This arm links a waterjet head's upright C axis to its A axis, which leans 45 degrees. They cross at the cutting point; distances (mm) run from there along each axis.
- C 243: spindle with 74 mm spigot, M5 threads every 60 degrees on a 65 mm circle except at the back, and a 5 mm dowel opposite the A drive. Peak torque 56 N m.
- C 194: water elbow, 38 x 31, its middle 2 to the front of the axis, with a 20 mm neck, 6.35 mm tube and two M4 screws 28 apart. A 5/8 inch spanner reaches its gland from behind.
- A 168 ±0.05: reducer, 54 mm body, 74 mm flange, eight M3 screws on 64 mm.
- A 207: 73 mm end cap, three M3 screws on 63 mm, at both sides and below; belt motor's plate, 44 x 66, M4 at 26 x 55, 75 above axis, sliding ±1.5.
- A 210: drive cover, M5 at 100 x 70, 74 up. Under it, an M4 earth screw and, at A 185, a lead bracket on two M3 screws 12 apart.
- A 162: 3 mm pin through the nozzle bracket finds the A axis's zero, 46 up and 19 to the back.
- Two lead bundles, up to 4 mm thick, run dry from spindle to motor. They are drawn in with their plugs on, a Micro-Fit 2x4 and a JST GH 7.
- Fixed housing from C 247.
- Wet garnet; keep it light; 200 a year.

Everything here serves the angle between two seats. Both are cut in one block, so no joint between them can shift. As they lie at 45 degrees, the block is five-axis milled. 6061-T6 keeps the swinging mass low.

The hub is 90 mm across and the arm's section 80 x 48 mm. Peak torque puts 56 / 0.0325 / 5 = 345 N on each spindle screw. At a friction of 0.15 that needs 2.3 kN of preload, which an M5 gives.

Water and wires share the hub. A 5 mm web with an O-ring recess round the tube separates the gland's room below from the wire chamber above. A 16 mm drilled way leads the wires on to the motor; where it crosses above the spanner's window, 1.5 mm of wall is left under it. At the back, a 47 x 10 mm window admits the spanner and lets a leak run out; the screw circle leaves that place free.

In the leg, a 44 mm wide pocket holds the belt. The motor plate's bed is 3 mm longer than the plate, for tensioning.

The model, in CadQuery:

```python
"""Arm. Its origin is the cutting point, where its two bores' axes cross."""

from math import acos, cos, radians, sin, tan
import cadquery as cq

WRIST_ANGLE = 45
PITCH = {3: 0.5, 4: 0.7, 5: 0.8, 6: 1, 8: 1.25}
TAP_DRILL = {3: 2.5, 4: 3.3, 5: 4.2, 6: 5, 8: 6.8}
TAP_DEPTH, RUN_OUT = {3: 10, 4: 11.5, 5: 13, 6: 15, 8: 18}, 3  # blind threads, and the pitches that the drill goes deeper
DRILL_POINT = tan(radians(31)) / 2  # length of a 118 degree point, in diameters
CLEAR = {3: 3.4, 4: 4.5, 5: 5.5, 6: 6.6}
COUNTERBORE = {3: 6, 4: 8, 5: 9.5}
LEAD_IN = 0.5
DOWEL_FIT, REAM_RUN_OUT = 0.02, 1  # the dowel's hole is this much wider than the dowel, and this much deeper than it reaches
TUBE_WAY = 6.6
TUBE_GROOVE = (8.8, 2)
ZERO_PIN, ZERO_DEPTH, A_ZERO = 3, 6, (46, 19)
SPINDLE_Z = 243
SPINDLE_PILOT = 74
ARM_SCREWS, ARM_GRIP, ARM_DOWEL, ARM_PIN = (32.5, -30, 60, 5), 40, (-32.5, 0), (5, 16)  # no screw stands in the spanner window
ARM_O_RING, ARM_GROOVE = (55, 1), (1.4, 0.75)  # seals the arm to the spindle, inside its screws
HUB_D, HUB_TOP_Z, HUB_BLEND, EDGE = 90, 246, 8, 0.8
ARM_Z, ARM_T, ARM_W, LEG_S = 193, 48, 80, 162
LEG_TOP_S = LEG_S + ARM_T
LEDGE_S, WRIST_FLOOR_S, WRIST_POCKET_N, WRIST_POCKET_W, WRIST_POCKET_R = 207, 185, 118, 44, 8
WIRE_WAY_D, WIRE_WAY_X, WIRE_WAY_Z, WIRE_ROOM_D, WIRE_ROOM_Z = 16, 14, 222, 40, 217.5
GLAND_ROOM_D, HUB_RECESS = 20, (TUBE_GROOVE[0], 2.2)  # a web with an O-ring on the C tube shuts the gland off from the wires
WINDOW_W = 47
WINDOW_H = 10
WINDOW_R = 4.8
WINDOW_PAST = 16
ARM_EARTH = (103.5, -27.5)
A_COVER_N = 74
A_COVER_SCREWS = [(A_COVER_N + i * 50, j * 35) for i in (-1, 1) for j in (-1, 1)]
END_CAP_SEAT_D = 73
END_CAP_SCREWS = [(0, 31.5), (-31.5, 0), (0, -31.5)]
A_GEAR = dict(bolts=(32, 22.5, 360, 8), body=54)
A_GEAR_S, A_GEAR_ROOM_D, A_GEAR_RECESS = 168, 74.5, (58, 1.15)  # an O-ring in the recess seals the flange to the arm
A_PLATE = dict(size=(44, 66), r=6, slots=[(i * 13, j * 27.5) for i in (-1, 1) for j in (-1, 1)])
A_MOTOR_N = 75
TAKE_UP = 1.5
PLATE_PLAY = 0.4
HOLDER_SCREW = (6, 11)
A_HOLDER = dict(back=99)
PORT_SIDE = 17.5
ELBOW_L = 38
ELBOW_BACK = 13.5
ELBOW_R = 5
ELBOW_SCREW_X = 14
ELBOW_ROOM = 1
ELBOW_THREAD = 8.5
ELBOW_SHOULDER = 14
C_ELBOW_Z = 180
WINDOW_Z = C_ELBOW_Z + ELBOW_SHOULDER + ELBOW_THREAD  # the elbow's screws end under the spanner
GLAND_ROOM_Z = WINDOW_Z + WINDOW_H


def wrist_xz(s, n=0):
    a = radians(WRIST_ANGLE)
    return s * sin(a) - n * cos(a), s * cos(a) + n * sin(a)


def knee(s, z):
    """Where a face square to the A axis meets a level face."""
    a = radians(WRIST_ANGLE)
    return (s - z * cos(a)) / sin(a), z


def level(z):
    """A workplane square to the C axis."""
    return cq.Workplane("XY", origin=(0, 0, z))


def wrist(s):
    """A workplane square to the A axis. Its Z runs out along that axis, as sizes in _S do; its X runs up, square to it, as those in _N do."""
    a = radians(WRIST_ANGLE)
    x, z = wrist_xz(s)
    return cq.Workplane(cq.Plane(origin=(x, 0, z), xDir=(-cos(a), 0, sin(a)), normal=(sin(a), 0, cos(a))))


def turned(places, *points):
    """A turned form, given as (radius, height) points, at each place."""
    form = cq.Workplane("XZ").polyline(points).close().revolve(360, (0, 0, 0), (0, 1, 0)).val()
    return places.eachpoint(lambda place: form.moved(place), useLocalCoordinates=True)


def seat(places, d, depth, way=-1):
    """A bore with a lead-in; it goes down, or up if way is 1."""
    r = d / 2
    return turned(places, (0, 0), (r + LEAD_IN, 0), (r, way * LEAD_IN), (r, way * depth), (0, way * depth))


def tapped(places, m, way=-1):
    """A tapped hole over the deeper one of its drill; it goes down, or up if way is 1."""
    depth, drill = TAP_DEPTH[m], TAP_DRILL[m]
    end = depth + RUN_OUT * PITCH[m]
    return turned(places, (0, 0), (m / 2, 0), (m / 2, way * depth), (drill / 2, way * depth),
                  (drill / 2, way * end), (0, way * (end + DRILL_POINT * drill)))


def rounded(length, width, r):
    return cq.Sketch().rect(length, width).vertices().fillet(r)


WIRE_WAY_L = knee(LEG_TOP_S, WIRE_WAY_Z - WIRE_WAY_D / 2)[0] - WIRE_WAY_X
HUB_TURN = acos((ARM_W / 2 + HUB_BLEND) / (HUB_D / 2 + HUB_BLEND))
SHOULDER_X = (HUB_D / 2 + HUB_BLEND) * sin(HUB_TURN), knee(LEG_TOP_S, ARM_Z + ARM_T)[0] + EDGE  # from the hub's blend to past the crest

top, elbow = ARM_Z + ARM_T, C_ELBOW_Z + ELBOW_SHOULDER
hub = (
    cq.Sketch()
    .circle(HUB_D / 2)
    .push([(HUB_D / 4, 0)])
    .rect(HUB_D / 2, ARM_W)
    .reset()
    .clean()
    .vertices("<X")
    .fillet(HUB_BLEND)
)
arm = (
    cq.Workplane("XZ")
    .polyline([(0, ARM_Z), knee(LEG_S, ARM_Z), wrist_xz(LEG_S), wrist_xz(LEG_TOP_S), knee(LEG_TOP_S, top), (0, top)])
    .close()
    .extrude(ARM_W / 2, both=True)
    .union(wrist(LEG_S).circle(ARM_W / 2).extrude(ARM_T))
    .union(level(ARM_Z).placeSketch(hub).extrude(ARM_T))
    .union(level(top).circle(HUB_D / 2).extrude(HUB_TOP_Z - top))
)
# Underside, wrist joint and hub top
arm = arm.faces("%PLANE").filter(lambda face: face.normalAt().z < -0.5).edges("not |Y").chamfer(EDGE)
arm = arm.faces(cq.selectors.DirectionMinMaxSelector(wrist(0).plane.zDir)).edges("not |Y").chamfer(LEAD_IN)
arm = arm.faces(">Z").edges().chamfer(LEAD_IN)
# Chamfers on both sides of the arm's top
shoulder = (
    cq.Workplane("YZ", origin=(SHOULDER_X[0], 0, 0))
    .polyline([
        (ARM_W / 2 - 2 * LEAD_IN, top + LEAD_IN),
        (ARM_W / 2 + LEAD_IN, top + LEAD_IN),
        (ARM_W / 2 + LEAD_IN, top - 2 * LEAD_IN),
    ])
    .close()
    .extrude(SHOULDER_X[1] - SHOULDER_X[0])
)
arm = arm.cut(shoulder).cut(shoulder.mirror("XZ"))

# Hub: spindle register H7, wire chamber, the gland's room with its spanner window, elbow pocket
arm = (
    arm.cut(seat(level(HUB_TOP_Z), SPINDLE_PILOT, HUB_TOP_Z - SPINDLE_Z))
    .cut(level(WIRE_ROOM_Z).circle(WIRE_ROOM_D / 2).extrude(SPINDLE_Z - WIRE_ROOM_Z))
    .cut(level(ARM_Z).circle(GLAND_ROOM_D / 2).extrude(GLAND_ROOM_Z - ARM_Z))
    .cut(seat(level(GLAND_ROOM_Z), *HUB_RECESS, way=1))
    .cut(level(GLAND_ROOM_Z).circle(TUBE_WAY / 2).extrude(WIRE_ROOM_Z - GLAND_ROOM_Z))
    .cut(
        level(ARM_Z)
        .center(0, (PORT_SIDE - ELBOW_BACK) / 2)
        .placeSketch(rounded(ELBOW_L + ELBOW_ROOM, PORT_SIDE + ELBOW_BACK + ELBOW_ROOM, ELBOW_R))
        .extrude(elbow - ARM_Z)
    )
    .cut(
        cq.Workplane("ZX", origin=(0, WINDOW_PAST, 0))
        .center(WINDOW_Z + WINDOW_H / 2, 0)
        .placeSketch(rounded(WINDOW_H, WINDOW_W, WINDOW_R))
        .extrude(-HUB_D)
    )
)
mouth = cq.selectors.BoxSelector(
    (-WINDOW_W, -HUB_D, WINDOW_Z - LEAD_IN), (WINDOW_W, -ARM_W / 3, GLAND_ROOM_Z + LEAD_IN)
)
arm = arm.edges("not |Z").edges(mouth).chamfer(LEAD_IN)

groove_inner, groove_outer = [(sum(ARM_O_RING) + k * ARM_GROOVE[0]) / 2 for k in (-1, 1)]
wire_way = cq.Workplane("YZ", origin=(WIRE_WAY_X + WIRE_WAY_L, 0, WIRE_WAY_Z))
arm = (
    arm.cut(level(elbow).pushPoints([(-ELBOW_SCREW_X, 0), (ELBOW_SCREW_X, 0)]).circle(4 / 2).extrude(ELBOW_THREAD))
    .cut(level(SPINDLE_Z).circle(groove_outer).circle(groove_inner).extrude(-ARM_GROOVE[1]))
    .cut(level(ARM_Z).polarArray(*ARM_SCREWS, fill=False).circle(CLEAR[5] / 2).extrude(SPINDLE_Z - ARM_Z))
    .cut(level(ARM_Z).polarArray(*ARM_SCREWS, fill=False).circle(COUNTERBORE[5] / 2).extrude(SPINDLE_Z - ARM_GRIP - ARM_Z))
    .cut(
        level(SPINDLE_Z)
        .pushPoints([ARM_DOWEL])
        .circle((ARM_PIN[0] + DOWEL_FIT) / 2)
        .extrude(-(ARM_PIN[1] / 2 + REAM_RUN_OUT))
    )
    .cut(turned(wire_way, (0, 0), (WIRE_WAY_D / 2, 0), (WIRE_WAY_D / 2, -WIRE_WAY_L),
                (0, -WIRE_WAY_L - DRILL_POINT * WIRE_WAY_D)))
)

# Leg: seats H7 for the reducer and the end cap, belt pocket, the motor plate's bed
plate_length, plate_width = A_PLATE["size"]
arm = (
    arm.cut(wrist(LEG_S).circle(A_GEAR_ROOM_D / 2).extrude(A_GEAR_S - LEG_S))
    .cut(wrist(A_GEAR_S).circle(A_GEAR["body"] / 2).extrude(ARM_T))
    .cut(wrist(A_GEAR_S).circle(A_GEAR_RECESS[0] / 2).extrude(A_GEAR_RECESS[1]))
    .cut(wrist(LEDGE_S).circle(END_CAP_SEAT_D / 2).extrude(LEG_TOP_S - LEDGE_S))
    .cut(
        wrist(WRIST_FLOOR_S)
        .center(WRIST_POCKET_N / 2, 0)
        .placeSketch(rounded(WRIST_POCKET_N, WRIST_POCKET_W, WRIST_POCKET_R))
        .extrude(ARM_T)
    )
    # The motor plate slides in its bed to tension the belt
    .cut(
        wrist(LEDGE_S)
        .center(A_MOTOR_N, 0)
        .placeSketch(rounded(plate_length + 2 * TAKE_UP, plate_width + PLATE_PLAY, A_PLATE["r"]))
        .extrude(ARM_T)
    )
)
holder_screws = [(A_HOLDER["back"] + HOLDER_SCREW[1], i * HOLDER_SCREW[0]) for i in (-1, 1)]
plate_screws = [(A_MOTOR_N + n, y) for n, y in A_PLATE["slots"]]
arm = (
    arm.cut(tapped(wrist(A_GEAR_S).polarArray(*A_GEAR["bolts"]), 3, way=1))
    .cut(tapped(wrist(LEDGE_S).pushPoints(END_CAP_SCREWS), 3))
    .cut(tapped(wrist(WRIST_FLOOR_S).pushPoints(holder_screws), 3))
    .cut(tapped(wrist(LEDGE_S).pushPoints(plate_screws), 4))
    .cut(tapped(wrist(LEG_TOP_S).pushPoints([ARM_EARTH]), 4))
    .cut(tapped(wrist(LEG_TOP_S).pushPoints(A_COVER_SCREWS), 5))
    .cut(wrist(LEG_S).pushPoints([A_ZERO]).circle(ZERO_PIN / 2).extrude(ZERO_DEPTH))  # H7
)

result = arm
```
